Air leaves a robot's dust bin through this hinged lid, which also holds the filter. x left, y rear, z above floor.

- Bin: rim z 56.8; walls 2.2 mm thick; room inside x ±102.2, y 64.2 to 111.5, its two front corners cut off at 45 degrees, 19.1 mm along each wall; front face y 62.
- Hinge: open notches in the side walls for 3 mm pins, y 107.4, z 55.2. Opens at least 100 degrees; a fixed lid begins at y 111.7, over the side walls at y 100.4.
- Catches hold under lips 0.8 mm proud of the front face, 8 mm wide, x ±77, z 46.5. Finger release.
- Seal: foam ring, 3.2 mm wide, 4 high, against the bin's inner wall.
- Filter: 110 x 32 x 9 mm with 1 mm foam edge, centred y 87, top z 58.6, over a 0.3 mm mesh.
- The bin slides in under a foam gasket whose free face is at z 58.
- A sensor at (-84, 96) has emitter and receiver 3.5 mm either side, tips at z 63.5. The lid must return its light.
- 30,000 a year.

Catches and hinge pins have to flex and turn as part of the lid, so it is one ABS moulding, 1.8 mm thick.

The pins stand on short cheeks inside the bin's walls. A skirt hangs 2.3 mm from the wall and carries the foam ring, squeezed from 3.2 mm by a little over a quarter. Sealing sideways needs no force from the catches.

Each catch is 1.15 mm thick and about 10 mm long. It bends 0.65 mm over its lip, a strain of 1.1 % if its root were rigid, and has a tail for the finger. Windows above the barbs let the mould form them.

The window leaves each catch's root two legs 1.8 mm wide. The bevel on the lid's front edge would thin them to 1.1 mm, and they would strain by about 1.4 %, too much for a catch that is bent at every emptying. So the bevel is left out over the catches, from x 71 to 83 on both sides, where there is no gasket; the legs are 1.8 mm thick and strain by about 1 %.

The filter sits in a sunken cage with four openings, which presses its foam edge. The lid's front edge is bevelled so that it slides under the gasket.

For the sensor, a 14 mm well ends in a dish of 15 mm radius. The dish's centre lies midway between the emitter's and receiver's tips, so light from one returns to the other.

The part in build123d (millimetres):

```python
"""Dust lid."""

import math
from build123d import *

SIDES = (1, -1)  # left, right


def paired(*points):
    """Each point on the left, then on the right."""
    return [(s * x, y) for x, y in points for s in SIDES]


THIN = 1.6
DRAFT = 1.0
SLIM = 0.6
THIN_COVE = THIN / 2
PLAY = 0.2
BODY_R, HEIGHT = 175, 80
BIN_SENSOR, BIN_SENSOR_Z = (-84, 96), 68.8
MIRROR_D, MIRROR_R, MIRROR_Z = 14, 15, BIN_SENSOR_Z - 5.3  # its target, a polished dish in the dust lid
BIN_X, BIN_Y, BIN_R, BIN_CHAMFER, BIN_Z, BIN_WALL = 104.4, 62, 174.6, 20.4, (12.1, 56.8), 2.2
LID_TOP, PARTITION_Y, PARTITION_T, PUMP_WALL_X, TANK_WALL = 58.6, 111.5, 2.4, -72, 1.2
LID_HINGE, LID_PIN_D, LID_EAR = (PARTITION_Y - 4.1, 55.2), 3, 7  # the dust lid's trunnions, and the fixed lid's reach over them
LID_SKIRT = (2.3, 3.7)
LID_SKIRT_Z = 49.2
LID_CATCH_X = 77
LID_CATCH = (10, 1.15)
LID_CATCH_Z = 46.5
LID_LIP = 0.8
BARB = 0.55  # of the lid's catches
FILTER, FILTER_Y, FILTER_STRIP = (110, 32, 9), 87, (1, 6)
LATCH = (32, 9)
LATCH_Y = 158


def pad(x0, x1, y0, y1, r=0):
    with BuildSketch() as sketch:
        with Locations(((x0 + x1) / 2, (y0 + y1) / 2)):
            RectangleRounded(abs(x1 - x0), abs(y1 - y0), r) if r else Rectangle(abs(x1 - x0), abs(y1 - y0))
    return sketch.sketch


def pads(points, length, width, r=0):
    with BuildSketch() as sketch:
        with Locations(*points):
            RectangleRounded(length, width, r) if r else Rectangle(length, width)
    return sketch.sketch


def discs(points, d):
    with BuildSketch() as sketch:
        with Locations(*points):
            Circle(d / 2)
    return sketch.sketch


def disc(d, at=(0, 0)):
    return discs([at], d)


def outline(points, r=0):
    anticlockwise = sum(a[0] * b[1] - a[1] * b[0] for a, b in zip(points, [*points[1:], points[0]])) > 0
    with BuildSketch() as sketch:
        Polygon(*(points if anticlockwise else points[::-1]), align=None)
        if r:
            fillet(sketch.vertices(), r)
    return sketch.sketch


def rounded(shape, near, r):
    """The sketch with those of its corners rounded that lie nearest the points."""
    with BuildSketch() as sketch:
        add(shape)
        fillet([sketch.vertices().sort_by_distance((*p, 0))[0] for p in near], r)
    return sketch.sketch


def eased(shape, r):
    """The sketch with all its sharp corners rounded."""
    edges = shape.face().outer_wire().order_edges()
    return rounded(shape, [tuple(b @ 0)[:2] for a, b in zip(edges, [*edges[1:], edges[0]]) if (a % 1).get_angle(b % 0) > 5], r)


def grown(shape, by):
    with BuildSketch() as sketch:
        add(shape)
        if by:
            offset(amount=by, kind=Kind.INTERSECTION)
    return sketch.sketch


def drafted(sketch, z0, z1, draft=0, end=0):
    """The sketch at z0, extruded to z1 and narrowing on the way by draft; end rounds the edges of its far face."""
    solids = [Solid.extrude(Pos(0, 0, z0) * face, (0, 0, z1 - z0)) for face in sketch.faces()]
    if draft:
        root = Plane((0, 0, z0), z_dir=(0, 0, z1 - z0))
        solids = [solid.draft([f for f in solid.faces() if abs(f.normal_at().Z) < 0.5], root, draft) for solid in solids]
    if end:
        solids = [solid.fillet(end, solid.faces().sort_by(Axis.Z)[-1 if z1 > z0 else 0].edges()) for solid in solids]
    return Part(solids)


def coved(body, z, way, r):
    """What of the body stands out of a face at z, with a fillet round its root; way points out of the face."""
    ground = drafted(disc(4 * BODY_R), z, z - way * HEIGHT)
    whole = ground + body
    roots = [edge for edge in whole.edges().filter_by_position(Axis.Z, z - 0.001, z + 0.001) if edge.length < 4 * BODY_R]
    return (whole.solid().fillet(r, roots) - ground).solids()


def extruded_x(sketch, x0, x1):
    """A sketch in (y, z), extruded from x0 to x1."""
    return Plane.YZ.location * drafted(sketch, x0, x1)


def boss(sketch, z0, z1, draft=0, end=0, root=0):
    body = drafted(sketch, z0, z1, draft, end)
    add(coved(body, z0, math.copysign(1, z1 - z0), root) if root else body.solids())


def pocket(sketch, z0, z1, draft=0, end=0):
    add(drafted(sketch, z0, z1, draft, end).solids(), mode=Mode.SUBTRACT)


def cut(shape):
    add(shape.solids(), mode=Mode.SUBTRACT)


def bay_plan(x, y, corner, by=0):
    return grown(outline([(x - corner, y), (x, y + corner), (x, BODY_R + 20), (-x, BODY_R + 20), (-x, y + corner), (corner - x, y)]), by)


def bin_plan(by=0):
    plan = bay_plan(BIN_X + by, BIN_Y - by, BIN_CHAMFER + 0.6 * by) & disc(2 * (BIN_R + by))
    return rounded(plan, paired((BIN_X, 140)), 4 + by)


BIN_FLOOR = BIN_Z[0] + BIN_WALL


def bin_rooms(by=0, r=0):
    """Dust, water and pump; r rounds their corners."""
    inner, wall = bin_plan(-BIN_WALL + by), TANK_WALL - by
    rear = inner & pad(-BODY_R, BODY_R, PARTITION_Y + PARTITION_T - by, BODY_R)
    latch = pad(-LATCH[0] / 2 - 0.5 - wall, LATCH[0] / 2 + 0.5 + wall, LATCH_Y - LATCH[1] / 2 - 0.5 - wall, BODY_R + 9, 1 + wall)
    rooms = (inner & pad(-BODY_R, BODY_R, 0, PARTITION_Y + by), (rear & pad(PUMP_WALL_X + wall, BODY_R, 0, BODY_R)) - latch, rear & pad(-BODY_R, PUMP_WALL_X + by, 0, BODY_R))
    return [eased(room, r + by) if r else room for room in rooms]


FILTER_Z = LID_TOP - FILTER[2]
MESH_T = 0.3
CATCH_FACE = BIN_Y - LID_LIP - PLAY  # the inner face of the dust lid's catches
LID_CHEEK = BIN_X - BIN_WALL - PLAY  # where its trunnions begin


def catch_windows(behind=0):
    """Over the barbs of the dust lid's catches."""
    return pads(paired((LID_CATCH_X, CATCH_FACE + (1.6 - behind) / 2)), 6.4, 1.6 + behind)


def mirror_well(top, wall=0):
    """The well whose dished floor throws the bin sensor's light from the diode onto the phototransistor."""
    ball = Pos(*BIN_SENSOR, MIRROR_Z) * Rot(0, -90, 0) * Solid.make_sphere(MIRROR_R + wall)
    return ball & drafted(disc(MIRROR_D + 2 * wall, BIN_SENSOR), top, BIN_FLOOR, DRAFT)


(hinge_y, hinge_z), (catch_w, catch_t), room, rim = LID_HINGE, LID_CATCH, bin_rooms()[0], BIN_Z[1]
cage = lambda by: pads([(0, FILTER_Y)], FILTER[0] + 2 * by, FILTER[1] + 2 * by, 1 + by)
seat, cheek, front = 0.7 * FILTER_STRIP[0], LID_CHEEK, CATCH_FACE - catch_t
barb_y = BIN_Y - LID_LIP + 0.1 + BARB
barb = outline([(CATCH_FACE - 0.5, LID_CATCH_Z - PLAY), (barb_y, LID_CATCH_Z - PLAY), (barb_y, LID_CATCH_Z - 0.6), (CATCH_FACE - 0.5, LID_CATCH_Z - 3)])
with BuildPart() as lid:
    with BuildSketch(Plane.XY.offset(rim)):
        add(bin_plan() & pad(-BODY_R, BODY_R, 0, hinge_y - LID_EAR - 1.7))
        add(pad(-cheek, cheek, FILTER_Y, PARTITION_Y - LID_SKIRT[0]))
        add(pads(paired((LID_CATCH_X, (front + BIN_Y + 1) / 2)), catch_w, BIN_Y + 1 - front))
    extrude(amount=LID_TOP - rim)
    cut(extruded_x(outline([(front, LID_TOP - 0.7), (BIN_Y, LID_TOP - 0.7), (BIN_Y + 3, LID_TOP), (front, LID_TOP)]), -BIN_X, BIN_X) - drafted(pads(paired((LID_CATCH_X, BIN_Y)), catch_w + 2, 8), rim, HEIGHT))  # slides under the filter's gasket; the catches' roots keep their full thickness
    skirt = drafted(grown(room, -LID_SKIRT[0]), rim, LID_SKIRT_Z, SLIM)
    add(skirt.solids())
    add((Part(coved(skirt, rim, -1, 0.7)) & drafted(pad(-BIN_X, BIN_X, 0, hinge_y), 0, rim)).solids())
    pocket(eased(grown(room, 0.1 - LID_SKIRT[1]), 1), LID_SKIRT_Z, rim, SLIM, 0.5)
    boss(pads(paired((cheek - 1.5, hinge_y)), 3, LID_PIN_D), rim, hinge_z)
    add([extruded_x(disc(LID_PIN_D, LID_HINGE), s * (cheek - 3), s * (BIN_X - PLAY)).solid() for s in SIDES])
    boss(pads(paired((LID_CATCH_X, front + catch_t / 2)), catch_w, catch_t), rim, LID_CATCH_Z - 4, SLIM)  # a finger pulls each catch off by its tail
    add([extruded_x(barb, s * (LID_CATCH_X - 2.5), s * (LID_CATCH_X + 2.5)).solid() for s in SIDES])
    pocket(catch_windows(), rim, LID_TOP)
    boss(cage(seat + 1.3), rim, FILTER_Z - MESH_T - THIN, SLIM, end=2, root=0.5)
    pocket(cage(seat), LID_TOP, FILTER_Z - MESH_T, SLIM, seat)
    with GridLocations(FILTER[0] / 2 - 2, FILTER[1] / 2 - 2, 2, 2):  # four lights between the screen's bars
        pocket(pads([(0, FILTER_Y)], FILTER[0] / 2 - 4, FILTER[1] / 2 - 4, 1), FILTER_Z - 3, FILTER_Z)
    add(coved(mirror_well(rim, THIN), rim, -1, THIN_COVE))
    cut(mirror_well(LID_TOP))

result = lid.part
```
